The rotors of a pocket drone have two blades that fold. The hub joins them to the shaft; four go in each aircraft, 800,000 a year.

Heights are from the top of the motor pod:
- Shaft: 1.5 mm steel, knurled, ending at 4.2 mm. From 0.4 mm upward it has a flat 0.45 mm from its axis.
- Blades: each has an eye 6.8 mm across and 2 mm thick with a 3.4 mm bore, its middle at 5.7 mm. From bore to tip a blade measures 47.5 mm, and the rotor is to be 106 mm across.
- Each blade must swing freely by at least 100° to both sides, as the rear rotors' blades are stowed 10° off the line of their arm.
- A separate cap closes the eyes from above at 6.9 mm.

At 8,200 rpm a blade of about 0.47 g, centred 27 mm out, pulls with some 9 N. Lift is 0.45 N and torque 4.3 mN·m, with peaks of 8. Balance matters, and blades must be replaceable.

A rotor of 106 mm with blades of 47.5 mm puts the pivots 5.5 mm from the axis. There a plate 1.2 mm thick carries two posts of 3.2 mm for the 3.4 mm eyes. The 9 N pull, acting about 1.1 mm above the plate, bends a post with some 3 MPa, which is little for moulded ABS. Each post has a 1.1 mm pilot hole, so two screws free the cap and the blades.

Between the posts a rib 2.4 mm wide rises to the cap. It supports the cap's middle and stops the blades at about 108°, beyond the 100° asked.

A round boss under the plate lengthens the bore to 3.8 mm. The bore is D-shaped for the flat and 0.04 mm tight on the shaft, so no cross screw upsets the balance. That press is near the limit of ABS, and first mouldings should be checked for cracks.

CAD program (FreeCAD, mm):

```python
"""Hub."""

import math
import FreeCAD as App
import Part
from FreeCAD import Vector

DRAFT = 1.0
PILOT = {1.4: 1.1, 1.7: 1.35, 2.2: 1.75}  # pilot holes of tapping screws, by the screw's diameter
SIDES = (1, -1)
SHAFT_D = 1.5
SHAFT_TOP = 4.2
FLAT_AT = 0.45
PRESS = 0.04  # interference of the bore on the shaft, in diameter
BLADE_PIVOT = 5.5
BLADE_Z = 5.7
BLADE_ROOT = 2
HUB_BOTTOM = 0.4
HUB_PLATE = 3.4
HUB_WIDTH = 7.4
HUB_POST_D = 3.2
CAP_Z = 6.9


def lean(height, draft=DRAFT):
    return abs(height) * math.tan(math.radians(draft))


def outline(wide, long, r=0.0, z=0.0, inset=0.0):
    """A closed rectangular wire at height z with corner radius r, moved inward by inset."""
    x, y = wide / 2 - inset, long / 2 - inset
    if not r:
        return Part.makePolygon([Vector(-x, -y, z), Vector(x, -y, z), Vector(x, y, z), Vector(-x, y, z), Vector(-x, -y, z)])
    r -= inset
    turns = []
    for sx, sy, start in [(-1, -1, 180), (1, -1, 270), (1, 1, 0), (-1, 1, 90)]:
        centre = Vector(sx * (x - r), sy * (y - r), z)
        angles = [math.radians(start + turn) for turn in (0, 45, 90)]
        turns.append([centre + Vector(r * math.cos(a), r * math.sin(a), 0) for a in angles])
    edges = []
    for turn, following in zip(turns, turns[1:] + turns[:1]):
        edges.append(Part.Arc(*turn).toShape())
        edges.append(Part.LineSegment(turn[2], following[0]).toShape())
    return Part.Wire(edges)


def prism(wide, long, z0, z1, r=0.0, draft=DRAFT):
    """An outline at z0, extruded to z1 with draft."""
    return Part.makeLoft([outline(wide, long, r, z0), outline(wide, long, r, z1, lean(z1 - z0, draft))], True, True)


def pin(d, z0, z1, draft=DRAFT, tip=0.2, x=0.0):
    """A round boss of diameter d at z0, drafted toward z1; tip chamfers that end."""
    r0, r1, way = d / 2, d / 2 - lean(z1 - z0, draft), math.copysign(1, z1 - z0)
    axis = Vector(0, 0, way)
    body = Part.makeCone(r0, r1, abs(z1 - z0) - tip, Vector(x, 0, z0), axis)
    return body.fuse(Part.makeCone(r1, r1 - tip, tip, Vector(x, 0, z1 - way * tip), axis))


def make_bore(mouth=0.3):
    """D-shaped bore"""
    r, z = (SHAFT_D - PRESS) / 2, HUB_BOTTOM + mouth
    bore = Part.makeCylinder(r, SHAFT_TOP - z, Vector(0, 0, z))
    bore = bore.cut(Part.makeBox(2, 1.2 - FLAT_AT, SHAFT_TOP - z, Vector(-1, FLAT_AT, z)))
    return bore.fuse(Part.makeCone(r + mouth, r, mouth, Vector(0, 0, HUB_BOTTOM)))


def make_hub():
    plate_top = BLADE_Z - BLADE_ROOT / 2 - 0.1
    hub = pin(HUB_WIDTH, HUB_PLATE, HUB_BOTTOM, draft=2, tip=0.3)
    plate = prism(2 * BLADE_PIVOT + HUB_WIDTH, HUB_WIDTH + 0.1, HUB_PLATE, plate_top, r=HUB_WIDTH / 2 - 0.1, draft=2)
    posts = [pin(HUB_POST_D, plate_top, CAP_Z, draft=0.6, tip=0.2, x=side * BLADE_PIVOT) for side in SIDES]
    middle = prism(2.4, HUB_WIDTH - 0.2, plate_top, CAP_Z)  # carries the cap's middle, and stops the blades
    part = hub.multiFuse([plate, *posts, middle]).removeSplitter()
    for side in SIDES:
        part = part.cut(Part.makeCylinder(PILOT[1.4] / 2, CAP_Z - HUB_PLATE, Vector(side * BLADE_PIVOT, 0, HUB_PLATE)))
    return part.cut(make_bore()).removeSplitter()


result = make_hub()
Part.show(result)
```
